On top of a toy drone, six status signs light up on a panel that is otherwise dark. This piece is the panel's face.

1. It lies on a milky diffuser whose flat top measures 16.5 x 21.1 mm, with corners of about 2 mm radius.
2. Light comes up through a window of 13 x 15.5 mm, centred below, and may leave only through the signs.
3. The body's crown is 0.4 mm above the diffuser in the middle; stay below it there.
4. Fingers rub over it, and it sees sun and damp.
5. It is placed by hand.
6. Volume: 100,000 a year.

Six fine signs are cheaper to print than to mould, so the face is a clear PC film printed black around them, with an adhesive back. The print goes on the underside, between film and adhesive, where fingers cannot rub it off.

At 0.25 mm it lies flat, handles easily and stays below the crown in the middle. I cut it to 15.5 x 19.9 mm. That leaves a border of diffuser all round, 0.5 mm at the sides and 0.6 mm at the ends, so a piece placed slightly off by hand does not overhang and lift. It still covers the light window by more than 1 mm at the sides and 2 mm at the ends, which keeps most stray light in; any glow at the bare border is to be tested.

The corners have a radius of 1.5 mm, so the border runs round them evenly and no sharp tip is left to peel.

The model, in CadQuery:

```python
"""Panel film."""

import cadquery as cq

FILM, FILM_R, FILM_T = (15.5, 19.9), 1.5, 0.25

result = (
    cq.Workplane("XY")
    .rect(*FILM)
    .extrude(FILM_T)
    .edges("|Z")
    .fillet(FILM_R)
)
```
